I need the rear cross wall of a crane's box-shaped hull. It stands on the floor plate between the two side plates, 387.3 mm apart inside, and reaches up to the thick plate that carries the slewing drive, 194.4 mm above the floor. It has to tie all four together.

Two upright rails, 7.9 mm thick, butt against its rear face 140 mm either side of the middle and carry the engine housing behind. The housing's overhang pushes each rail forward with about 6 kN, low down at floor level.

All the hoses and wires to the front of the machine have to pass through: a flat bundle 250 mm wide and 60 mm high, centred about 132 mm above the floor. They are pulled in after painting. 60 a year.

The wall ties floor, sides and slewing plate together at the point where the housing's weight comes in, but it also has to let a wide bundle through. So it is a frame round one window.

The window is 300 x 72 mm, centred 132 mm above the floor. That leaves 6 mm above and below the bundle, and 11 mm between each end of it and the rail behind. One opening lets hoses with their fittings on be drawn in side by side. Corners of 20 mm radius keep cracks from starting.

Hoses that sag or shake those 6 mm onto bare laser-cut steel would chafe through. So after painting, and before the hoses are pulled in, both long edges get rubber edge trim for 8 mm plate, from rail to rail: two lengths of 272 mm, with the rear lip nicked at each end to clear the rails' welds. At 2.5 mm thick it still leaves 3.5 mm above and below the bundle.

The rails cross the ends of the window, so they are welded above and below it. The 96 mm of solid plate underneath is where their 6 kN push arrives, backed by the floor.

I use 7.94 mm S355, the thickness of the rails, laser cut to 387.3 x 194.4 mm.

CAD program (build123d, mm):

```python
"""Hull bulkhead. x runs forward, y across from the middle, and z up from a level 182.76 mm below the top of the floor plate."""

import math
from build123d import *

def sin(angle):
    return math.sin(math.radians(angle))


def tan(angle):
    return math.tan(math.radians(angle))


def rect(x0, x1, y0, y1, r=0):
    return [(x0, y0, r), (x1, y0, r), (x1, y1, r), (x0, y1, r)]


T3 = 3.04
T5 = 4.76
T6 = 6.35
T8 = 7.94
T19 = 19.05
FLAT = Plane.XY
ACROSS = Plane.YZ
THROUGH = 3000
CUT = Mode.SUBTRACT
HULL_HALF = 200
HULL_LOW = 178
HULL_TOP = 416
HULL_IN, HULL_FLOOR = HULL_HALF - T6, HULL_LOW + T5
DECK_Z = HULL_TOP + T19
MAT = 4
DECK_UNDER = DECK_Z - MAT - T3
BEARER = (31.75, 3.175, 5)
SEAT_Z = DECK_UNDER - BEARER[0]
SEAT_UNDER = SEAT_Z - T19
HOSE_WAY = (0, 315)


def rounded(points):
    """The face inside corners (x, y) or (x, y, radius)."""
    turns, edges = [], []
    for a, b, c in zip(points[-1:] + points[:-1], points, points[1:] + points[:1]):
        corner, r = Vector(*b[:2]), b[2] if len(b) > 2 else 0
        u, v = ((Vector(*near[:2]) - corner).normalized() for near in (a, c))
        half = u.get_angle(v) / 2
        turns.append((corner + u * r / tan(half), corner + (u + v).normalized() * (r / sin(half) - r), corner + v * r / tan(half)) if r else (corner,))
    for turn, after in zip(turns, turns[1:] + turns[:1]):
        edges += [Edge.make_three_point_arc(*turn)] if len(turn) == 3 else []
        edges.append(Edge.make_line(turn[-1], after[0]))
    return Face(Wire(edges))


def sheet(outline, t, plane=FLAT):
    extrude(plane * rounded(outline), t / 2, both=True)


def windows(outlines, plane=FLAT, depth=THROUGH):
    extrude([plane * rounded(outline) for outline in outlines], depth / 2, both=True, mode=CUT)


with BuildPart() as part:
    sheet(rect(-HULL_IN, HULL_IN, HULL_FLOOR, SEAT_UNDER), T8, ACROSS)
    windows([rect(-150, 150, HOSE_WAY[1] - 36, HOSE_WAY[1] + 36, 20)], ACROSS)  # its long edges get rubber edge trim after painting

result = part.part
```
